Two fingers share one slot and close on a part; both must be the same piece, one turned half a turn. Datum: mid-slot, on the line of the guide rollers. The rollers, 4.98 mm across, stand 5.8 mm to each side. Hard plates leave 10 mm across the slot. Below, bush collars and rod reach up to -5 mm; the body's top is at 10 mm and its sides at ±17 mm.

The gripping face stands at 7.5 mm when closed and opens by 4 mm. The jaws need a post 5 x 10 mm, its tip at 25 mm, with M3 holes 3 and 9 mm below the tip. The finger is driven at its far end, 14.5 mm beyond the centre and 1.5 mm up, by a lever that fills 2.8 to 4.8 mm from mid-slot. Worst load: 87 N, 50 mm up.

To resist that moment the guide must be long, so the fingers overlap: each has a full-width head and a slider 4.78 mm thick that passes under the other's head. Two tracks, 5 mm wide and 10 mm long, run on the rollers and keep 0.5 mm in reserve at each end of the 4 mm.

I mill it from 16MnCr5 and case-harden it, as the rollers press hard on the tracks; tracks and flanks are then ground. The width of 9.96 mm leaves 0.04 mm between the plates. Along the lower rail a ground pad lets the two sliders back each other.

The tail is stepped back to 2.35 mm thick, to clear the lever, and takes a pressed drive pin in a 2 mm hole. In the post the lower jaw hole is the weakest place: 87 x 34 / 29 is about 100 MPa. A foot reaches from the post towards the centre and covers the middle of the slot when closed.

The part in build123d (millimetres):

```python
"""Finger. The right finger; the left one is the same piece turned half a turn. Its origin lies on the line of the guide shafts."""

from build123d import *

BODY_W = 34
GUIDE_X, GUIDE_Z = 5.8, 48.5
PIVOT_X, PIVOT_Z = 12.5, 39.5
ARM_UP = 10.5
DRIVE_OFFSET = 2
TIP_Z, GAP, FINGER_T, FINGER_EDGE, TIP_EDGE = 73.5, 15, 5, 0.3, 0.4
FOOT_TOP, FOOT_END, TOE_R, ROOT_R = 59, 0.2, 1, 0.5
FINGER_W = 9.96  # 0.04 of play between the covers, 0.02 to 0.06 with any ground fingers and covers
HEAD_Z, HEEL_R = 54, 3  # underside of the full-width head
SLIDER_BOTTOM, SLIDER_TOP, SLIDER_IN, TAIL_X, TAIL_R = 43.7, 53.2, 0.2, 16.6, 1
PAD_TOP, PAD_PLAY = 45.4, 0.01  # the sliders back each other on ground pads along their lower rails
STEP_X, STEP_Y = 9.5, 2.55  # the tail is stepped back for the lever
TRACK_W, TRAVEL, TRACK_RESERVE = 5, 4, 0.5  # ground all round; the piston's bumpers stop the stroke, not the tracks' ends
DRIVE_HOLE = 2
DRIVE_CSK = 2.2
JAW_D = 3
JAW_CSK = 3.3
JAW_FIRST = 3
JAW_STEP = 6
DRIVE_X, DRIVE_Z = PIVOT_X + DRIVE_OFFSET, PIVOT_Z + ARM_UP
POST_IN, POST_OUT = GAP / 2, GAP / 2 + FINGER_T
TRACK_L = TRAVEL + 2 * TRACK_RESERVE
TRACKS = [side * GUIDE_X - TRAVEL / 2 for side in (-1, 1)]
JAW_HOLES = [TIP_Z - JAW_FIRST - k * JAW_STEP for k in range(2)]
LOW = (Align.MIN, Align.MIN)


def face_at(x, y, z, normal):
    return Location(Plane((x, y, z), z_dir=normal))


def finger_outline(stock=0.0, root=ROOT_R):
    """The right finger seen from the front, with stock left on its gripping face."""
    foot, top, bottom, tip = (z - GUIDE_Z for z in (FOOT_TOP, SLIDER_TOP, SLIDER_BOTTOM, TIP_Z))
    grip = POST_IN - stock
    with BuildSketch() as outline:
        Polygon((-TAIL_X, bottom), (POST_OUT, bottom), (POST_OUT, tip - TIP_EDGE), (POST_OUT - TIP_EDGE, tip), (POST_IN + TIP_EDGE, tip),
                (grip, tip - TIP_EDGE - stock), (grip, foot), (FOOT_END, foot), (FOOT_END, top), (-TAIL_X, top), align=None)
        for corner, radius in (((FOOT_END, top), HEEL_R), ((FOOT_END, foot), TOE_R), ((grip, foot), root)):
            fillet(outline.vertices().sort_by_distance(corner)[0], radius)
        fillet([v for v in outline.vertices() if v.X < TAIL_R - TAIL_X or v.Y < bottom + TAIL_R], TAIL_R)
    return outline.sketch


def finger_recess():
    # The room under the head for the other finger's slider, with the pad left standing along the lower rail
    with BuildPart() as room:
        with BuildSketch(Plane.XZ.offset(SLIDER_IN)):
            with Locations((-BODY_W, PAD_TOP - GUIDE_Z)):
                Rectangle(2 * BODY_W, BODY_W, align=LOW)
            with Locations((FOOT_END, HEAD_Z - GUIDE_Z)):
                RectangleRounded(2 * BODY_W, BODY_W, HEEL_R, align=LOW, mode=Mode.SUBTRACT)
        extrude(amount=-FINGER_W)
        fillet(room.edges().group_by(Axis.Y)[0], ROOT_R)
        with Locations((0, -PAD_PLAY / 2, 0)):
            Box(BODY_W, FINGER_W, BODY_W, align=(Align.CENTER, Align.MIN, Align.MAX))
    return room.part


def finger_step():
    # The room beside the tail for the lever's upper arm
    with BuildPart() as room:
        with BuildSketch():
            with Locations((-STEP_X, -STEP_Y)):
                RectangleRounded(BODY_W, FINGER_W, ROOT_R, align=(Align.MAX, Align.MAX))
        extrude(amount=BODY_W / 2, both=True)
    return room.part


half, outline, rooms = FINGER_W / 2, finger_outline(), [finger_recess(), finger_step()]
with BuildPart() as finger:
    with BuildSketch(Plane.XZ):
        add(outline)
    extrude(amount=half, both=True)
    chamfer([e for e in finger.edges() if abs(abs(e.center().Y) - half) < 0.01], FINGER_EDGE)
    add(rooms, mode=Mode.SUBTRACT)

    # Roller tracks and the drive pin's hole
    with BuildSketch(Plane.XZ):
        with Locations(*[(x, 0) for x in TRACKS]):
            SlotCenterToCenter(TRACK_L, TRACK_W)
    extrude(amount=half, mode=Mode.SUBTRACT)
    with Locations(face_at(-DRIVE_X, -STEP_Y, DRIVE_Z - GUIDE_Z, (0, -1, 0))):
        CounterSinkHole(DRIVE_HOLE / 2, DRIVE_CSK / 2, half, 90)

    # M3 threads for the user's jaws
    with Locations(*[face_at(POST_IN, 0, z - GUIDE_Z, (-1, 0, 0)) for z in JAW_HOLES]):
        CounterSinkHole(JAW_D / 2, JAW_CSK / 2, FINGER_T, 90)

result = finger.part
```
